Origin: where the vertical first axis (J1, z) crosses the level second (J2, y); x runs back. This body turns on J1 and carries the upper arm.

- J1 output: z −182, pilot Ø97, 12×M5/Ø72. Base rim: Ø234, z −185.
- J2 output: y −88, pilot Ø80, 8×M8/Ø62, housing Ø113.
- Arm root: Ø164, y ±60. Its dog (12 wide, 56 long, 20.5 high) swings at R70 onto 46 mm buffers, 80° back to 98° forward; it is on top when the arm is upright.
- Far cheek: y 61, floor z −170; 4×M8 at x ±50, ±78 and 8 mm dowels at ±64, z −150.
- Near cover: y −97, ledge z −116; 5×M4 at (0, 74), (±74, 0), (±67, −99).
- J1 stop, behind: R126–146, z −186 to −162; travel ±170°.
- 6 mm gauge pins: from behind at y 20, z −177; along y at z 94.
- Deck lid: Ø112, 5 thick, z −127; 4×M4/Ø100.
- Cable tube, inside J1's spinning input shaft: spigot Ø38, flange Ø62 on z −172; 2×M3/Ø51.
- Cable bracket: z −170; 2×M4 at x −21.5 and −31, y 69.

Stops push 6 kN (J1), 14 kN (J2). Harness rises through J1. 600 yearly.

The body must join two reducers at right angles and leave a way for cables, so it is a hollow sand casting in A356, heat treated, with a second core behind the cheek. Only the near cheek is cast on. The far side stays open, so the arm can be bolted up with its reducer in place.

Both outputs sit in bored registers 2 mm deep. The J2 screws pass through a 9 mm web from the near side. The J1 screws are reached through an 84 mm hole in the deck, which clears their heads on the 72 mm circle.

The skirt is 242 mm across with an 8 mm wall and runs 1 mm above the base. Its stop lug points forward, because the stop stands behind. The lug is 14 wide and 22 high; 6 kN acting 15 mm out gives 6,000 × 15 / 719 = 125 MPa.

A groove 14 wide and 20 deep takes the arm's dog and both buffers. Two reamed 6 mm holes take the gauge pins.

The part in CadQuery (millimetres):

```python
"""Turret."""

import math
import cadquery as cq

SHOULDER_Z = 445
J2_FORWARD = 98
J2_BACK = 80
DRAFT = 1  # castings part on y = 0
BLEND = 3  # radius in the inside corners of castings
STOCK = 2  # left on cast faces that are machined
LEAD = 0.5  # lead-in chamfer
GRIP = 0.02  # unit of interference: one and a half of it comes off the hole for a pressed dowel
GASKET = 1
REBATE_W = 4.5
PITCH = {3: 0.5, 4: 0.7, 8: 1.25}
CLEAR = {5: 5.5, 8: 9}
GAUGE_D = 6
BASE_H = 260
DECK_Z = 238
POST_AT = (163, 20)
J1_GAUGE_Z = 268
SKIRT_R, SKIRT_Z, SKIRT_WALL = 121, BASE_H + 1 - SHOULDER_Z, 8
CROWN_Z, BRIM_Z, SILL_Z = -123, -131, -116  # middle and edge of the deck; ledge under the covers
TURRET_FLOOR, SPLIT_Z, CEILING_Z = -172, -170, -137
CHEEK_IN, CHEEK_OUT, CHEEK_R = 61, 97, 83
CHEEK = [(0, 0, CHEEK_R), (-100, -117, -24), (-98, -147, 6), (98, -147, 6), (100, -117, -24)]
CHEEK_SCREWS = [(0, 74), (-74, 0), (74, 0), (-67, -99), (67, -99)]
CHEEK_LUG, CHEEK_BUMP, LUG_IN, LUG_Y = (0, 94), (54, 72), 67, 79
SKIRT_LUG = (144, 14, 22)  # reach, width, height
LID_D = 112
LID_Z = -127
LID_PCD = 100
LID_HOLE = 84
PASSAGE_W = 70
SUPPORT_SCREWS = [(x, -150) for x in (-78, -50, 50, 78)]
SUPPORT_DOWELS, SUPPORT_DOWEL = [(x, -150) for x in (-64, 64)], (8, 24)

# Hollow-shaft strain wave unit of J1
J1_OUT_Z, J1_SHAFT = 25, 44
J1_OUT_D, J1_OUT_PCD, J1_OUT_N, J1_OUT_SCREW = 97, 72, 12, 5
REGISTER = 2
RELIEF = 3  # comes onto the diameter of what turns in a pocket

# Housed cup strain wave unit of J2
J2_BODY, J2_OUT_D, J2_OUT_PCD, J2_OUT_SCREW = 113, 80, 62, 8
CUP_OUT_SCREWS, J2_FACE = 8, 88

# The stop pin of J2 and the groove it runs in
STOP_D, STOP_SPAN, STOP_RADIUS, STOP_ANGLE = 12, 56, 70, 90
STOP_DEPTH, STOP_OVERRUN, STOP_BUFFER = 20, 1.5, 46

TUBE_SPIGOT, TUBE_PCD = 38, 51  # keeps the harness off a spinning input shaft
BRACKET_HOLES = (12.5, 22)
TURRET_BRACKET = (-9, 69)
J1_FACE = DECK_Z + J1_OUT_Z - SHOULDER_Z


def block(x, y, z):
    """A box between these limits."""
    return cq.Workplane().box(x[1] - x[0], y[1] - y[0], z[1] - z[0], centered=False).translate((x[0], y[0], z[0]))


def oblong(x0, y0, x1, y1, r):
    return [(x0 + r, y0 + r, r), (x1 - r, y0 + r, r), (x1 - r, y1 - r, r), (x0 + r, y1 - r, r)]


def outline(circles, y, inset=0.0):
    """The line drawn taut, anticlockwise, round circles (x, z, radius) at y, less inset all round."""
    normals = []
    for (x0, y0, r0), (x1, y1, r1) in zip(circles, circles[1:] + circles[:1]):
        heading = math.atan2(y1 - y0, x1 - x0) + math.asin((r0 - r1) / math.hypot(x1 - x0, y1 - y0))
        normals.append(heading - math.pi / 2)
    arcs = []
    for k, (cx, cz, r) in enumerate(circles):
        hand = math.copysign(1, r)
        sweep = hand * ((hand * (normals[k] - normals[k - 1])) % math.tau)
        rays = [(math.cos(a), math.sin(a)) for a in (normals[k - 1] + sweep * t for t in (0, 0.5, 1))]
        radius = max(r - inset, 1) if r > 0 else r - inset
        shift = (radius - r + inset) / math.cos(sweep / 2) if radius > r - inset else 0
        cx, cz = cx - rays[1][0] * shift, cz - rays[1][1] * shift
        arcs.append([(cx + u * radius, cz + v * radius) for u, v in rays])
    line = cq.Workplane("XZ", origin=(0, y, 0)).moveTo(*arcs[0][0])
    for arc, following in zip(arcs, arcs[1:] + arcs[:1]):
        line = line.threePointArc(arc[1], arc[2]).lineTo(*following[0])
    return line.close().val()


def drafted(circles, levels, parting=0.0, lean=1):
    """A side outline carried through these levels of y, with draft from the parting; lean -1 widens it."""
    slope = lean * math.tan(math.radians(DRAFT))
    wires = [outline(circles, y, slope * abs(y - parting)) for y in levels]
    return cq.Workplane(obj=cq.Solid.makeLoft(wires, True))


def creases(body):
    """The sharp inside corners of a body."""
    solid = body.solids().val()
    bounds = [(face, face.Edges()) for face in solid.Faces()]
    found = []
    for edge in solid.Edges():
        middle = edge.positionAt(0.5)
        normals = [face.normalAt(middle) for face, edges in bounds if any(edge.isSame(e) for e in edges)]
        if len(normals) == 2 and normals[0].dot(normals[1]) < 0.9:
            if solid.isInside(middle + (normals[0] - normals[1]).normalized() * 0.05):
                found.append(edge)
    return found


def turned(section, plane="XZ"):
    """Corners (diameter, height) revolved about the upright axis of the plane."""
    return cq.Workplane(plane).polyline([(d / 2, h) for d, h in section]).close().revolve(360, (0, 0, 0), (0, 1, 0))


def drilled(d, depth, drill, drill_depth):
    """A blind hole that begins at z = 0, with the deeper end that its drill leaves."""
    tip = drill / 2 * math.tan(math.radians(20))
    return turned([(0, 1), (d, 1), (d, -depth), (drill, -depth), (drill, -drill_depth), (0, -drill_depth - tip)])


def tapped(size, depth=None):
    depth = depth or 2.5 * size
    return drilled(size, depth, round(size - PITCH[size] + 0.01, 1), depth + 2 * PITCH[size])


def reamed(d, depth, tight=False):
    """Reamed under size if tight, for a pin that is pressed."""
    return drilled(d - 1.5 * GRIP * tight, depth, d - 0.2, depth + 1)


def placed(places, tool):
    """The tool at each place on the workplane's stack."""
    return places.eachpoint(lambda loc: tool.val().moved(loc), True)


def skirt():
    """The drum under the deck, with a rounded brim."""
    r = 8
    slope = math.atan2(CROWN_Z - BRIM_Z, SKIRT_R - 30)
    round_z = BRIM_Z - r * math.tan((math.pi / 2 - slope) / 2)
    return (
        cq.Workplane("XZ")
        .moveTo(0, SKIRT_Z - 6)
        .lineTo(SKIRT_R, SKIRT_Z - 6)
        .lineTo(SKIRT_R, round_z)
        .tangentArcPoint((SKIRT_R - r + r * math.sin(slope), round_z + r * math.cos(slope)), relative=False)
        .lineTo(30, CROWN_Z)
        .lineTo(0, CROWN_Z)
        .close()
        .revolve(360, (0, 0, 0), (0, 1, 0))
    )


def cheek(inner):
    """One arch, with the ledge under its cover and the blend into the deck."""
    face = -CHEEK_OUT - STOCK
    return (
        drafted(CHEEK, (30 - inner, -SKIRT_R - 9))
        .cut(block((-120, 120), (-inner, inner), (BRIM_Z + 2, 120)).edges("|X").fillet(12))
        .intersect(turned([(0, -150), (2 * SKIRT_R, -150), (2 * SKIRT_R, SILL_Z + 1), (2 * SKIRT_R + 36, 100), (0, 100)]))
        .cut(drafted(oblong(-150, SILL_Z + STOCK + 0.5, 150, 500, 2), (face, face - 40), face, -1))
    )


def turret_skin():
    reach, width, height = SKIRT_LUG
    skin = (
        skirt()
        .union(drafted(oblong(-reach, SKIRT_Z - height, -110, SKIRT_Z + height, 3), (width / 2, 0, -width / 2)))
        .intersect(drafted(oblong(-150, SKIRT_Z - STOCK - 2, 150, 0, 5), (130, 0, -130)))
    )
    skin = skin.newObject(creases(skin)).fillet(BLEND)
    skin = (
        skin.union(cheek(CHEEK_IN + 0.5))
        .union(drafted([(*CHEEK_LUG, 11), (-24, 72, 6), (24, 72, 6)], (-LUG_IN, -LUG_Y)))
        .union(drafted([(*CHEEK_BUMP, 11), (42, 56, 12)], (-LUG_IN, -LUG_Y - 4)))
    )
    skin = skin.newObject([e for e in creases(skin) if e.positionAt(0.5).z > 0]).fillet(BLEND)
    skin = skin.newObject([e for e in creases(skin) if e.positionAt(0.5).z < LID_Z]).fillet(BLEND + 1)
    return skin.cut(drafted(oblong(-150, SPLIT_Z + 2 * STOCK, 150, 0, 5), (130, STOCK + CHEEK_IN), lean=-1))


def turret_room():
    floor = TURRET_FLOOR + STOCK
    room = (
        cq.Workplane("XY", origin=(0, 0, floor))
        .circle(SKIRT_R - SKIRT_WALL).extrude(CEILING_Z - floor)
        .edges("%CIRCLE").fillet(5)
    )
    # metal for the screws of the far cheek
    metal = (
        cq.Workplane("XY", origin=(0, 0, -180))
        .pushPoints([(hand * (50 + PASSAGE_W / 2), 86) for hand in (-1, 1)])
        .rect(100, 100).extrude(60)
        .edges("|Z").fillet(8)
    )
    return (
        room.cut(metal)
        .cut(block((-50, 50), (CHEEK_IN + 15, 130), (-180, -120)).edges("|Z").fillet(2))
        .union(cq.Workplane("XY", origin=(0, 0, CEILING_Z - 5)).circle(LID_HOLE / 2).extrude(CROWN_Z + 15 - CEILING_Z))
        .union(
            block((-55, 55), (-90, -CHEEK_IN - 9), (-160, -76))
            .edges("|Y").fillet(10)
            .faces("<Y or >Y").edges().fillet(4)
        )
        .union(block((-54, 54), (-110, -80), (SILL_Z + 8, -77)).edges("|Y").fillet(9))
        .union(cq.Workplane("XZ", origin=(0, -50, 0)).circle(J2_BODY / 2 - 1).extrude(J2_FACE - STOCK - REGISTER - 50))
    )


def stop_groove():
    """The arc about y that a stop pin runs in, from one of the controller's limits to the other and on to hold the buffers."""
    half = (STOP_D + 2) / 2
    beyond = STOP_OVERRUN + math.degrees((STOP_SPAN / 2 + STOP_BUFFER - half) / STOP_RADIUS)
    start = math.radians(STOP_ANGLE - J2_BACK - beyond)
    end = math.radians(STOP_ANGLE + J2_FORWARD + beyond)
    middle = (start + end) / 2

    def point(angle, out, along=0.0):
        r = STOP_RADIUS + out
        return (r * math.cos(angle) - along * math.sin(angle), r * math.sin(angle) + along * math.cos(angle))

    return (
        cq.Workplane("XZ", origin=(0, -CHEEK_IN - 0.5 - STOP_DEPTH, 0))
        .moveTo(*point(start, half))
        .threePointArc(point(middle, half), point(end, half))
        .threePointArc(point(end, 0, half), point(end, -half))
        .threePointArc(point(middle, -half), point(start, -half))
        .threePointArc(point(start, 0, -half), point(start, half))
        .close()
        .extrude(-STOP_DEPTH - 1)
    )


link = turret_skin().cut(turret_room())

# underside
link = link.cut(block((-150, 126), (-126, 126), (SKIRT_Z - 5, SKIRT_Z)))

# J1 register, input shaft relief, cable tube seat and screw seat
link = link.cut(turned([
    (0, J1_FACE - REGISTER),
    (J1_OUT_D + 2 * LEAD, J1_FACE - REGISTER),
    (J1_OUT_D, J1_FACE - REGISTER + LEAD),
    (J1_OUT_D, J1_FACE),
    (J1_SHAFT + RELIEF, J1_FACE),
    (J1_SHAFT + RELIEF, J1_FACE + 2),
    (TUBE_SPIGOT, J1_FACE + 2),
    (TUBE_SPIGOT, TURRET_FLOOR - LEAD),
    (TUBE_SPIGOT + 2 * LEAD, TURRET_FLOOR),
    (LID_HOLE - 2, TURRET_FLOOR),
    (LID_HOLE - 2, TURRET_FLOOR + 3),
    (0, TURRET_FLOOR + 3),
]))

# lid seat and seal rebate
link = link.cut(turned([
    (0, LID_Z - GASKET),
    (LID_HOLE + 2 * REBATE_W, LID_Z - GASKET),
    (LID_HOLE + 2 * REBATE_W, LID_Z),
    (LID_D + 1, LID_Z),
    (LID_D + 1, LID_Z + 6),
    (0, LID_Z + 6),
]))

# cable tube screws
link = link.cut(placed(cq.Workplane("XY", origin=(0, 0, TURRET_FLOOR)).polarArray(TUBE_PCD / 2, 90, 360, 2), tapped(3, 5)))

# step for the far cheek
link = link.cut(block((-125, 125), (CHEEK_IN, 135), (SPLIT_Z, SPLIT_Z + 46)))

# J1 output screws
link = link.cut(
    cq.Workplane("XY", origin=(0, 0, J1_FACE))
    .polarArray(J1_OUT_PCD / 2, 0, 360, J1_OUT_N)
    .circle(CLEAR[J1_OUT_SCREW] / 2).extrude(TURRET_FLOOR - J1_FACE + 1)
)

# lid screws and bracket screws
link = link.cut(placed(cq.Workplane("XY", origin=(0, 0, LID_Z)).polarArray(LID_PCD / 2, 45, 360, 4), tapped(4, 6.5)))
link = link.cut(placed(
    cq.Workplane("XY", origin=(0, 0, SPLIT_Z)).pushPoints([(TURRET_BRACKET[0] - x, TURRET_BRACKET[1]) for x in BRACKET_HOLES]),
    tapped(4, 8),
))

# J2 register and reducer pocket
link = link.cut(turned([
    (0, -J2_FACE),
    (J2_OUT_D, -J2_FACE),
    (J2_OUT_D, REGISTER - J2_FACE - LEAD),
    (J2_OUT_D + 2 * LEAD, REGISTER - J2_FACE),
    (J2_BODY + 2, REGISTER - J2_FACE),
    (J2_BODY + 2, -CHEEK_IN),
    (0, -CHEEK_IN),
], "XY"))

# J2 stop groove
link = link.cut(stop_groove())

# far cheek screws and dowels
far = cq.Workplane("ZX", origin=(0, CHEEK_IN, 0))
link = link.cut(placed(far.pushPoints([(z, x) for x, z in SUPPORT_SCREWS]), tapped(8, 18)))
link = link.cut(placed(
    far.pushPoints([(z, x) for x, z in SUPPORT_DOWELS]),
    reamed(SUPPORT_DOWEL[0], SUPPORT_DOWEL[1] / 2, tight=True),
))

# cover face
link = link.cut(block((-100, 100), (-SKIRT_R - 1, -CHEEK_OUT), (SILL_Z, 100)).edges("|Y").fillet(11))

# J2 output screws
link = link.cut(
    cq.Workplane("XZ", origin=(0, -J2_FACE, 0))
    .polarArray(J2_OUT_PCD / 2, 0, 360, CUP_OUT_SCREWS)
    .circle(CLEAR[J2_OUT_SCREW] / 2).extrude(CHEEK_OUT - J2_FACE + 1)
)

# cover screws
link = link.cut(placed(cq.Workplane("XZ", origin=(0, -CHEEK_OUT, 0)).pushPoints(CHEEK_SCREWS), tapped(4)))

# J2 zeroing hole
link = link.cut(
    cq.Workplane("XZ", origin=(0, -LUG_IN, 0))
    .pushPoints([CHEEK_LUG]).circle(GAUGE_D / 2).extrude(LUG_Y - LUG_IN + 1)
)

# J1 zeroing hole, with its spotface
gauge = cq.Workplane("YZ", origin=(SKIRT_R - 3, 0, 0)).pushPoints([(POST_AT[1], J1_GAUGE_Z - SHOULDER_Z)])
link = link.cut(placed(gauge, reamed(GAUGE_D, 18)))
link = link.cut(gauge.circle(9 / 2).extrude(3))

result = link
```
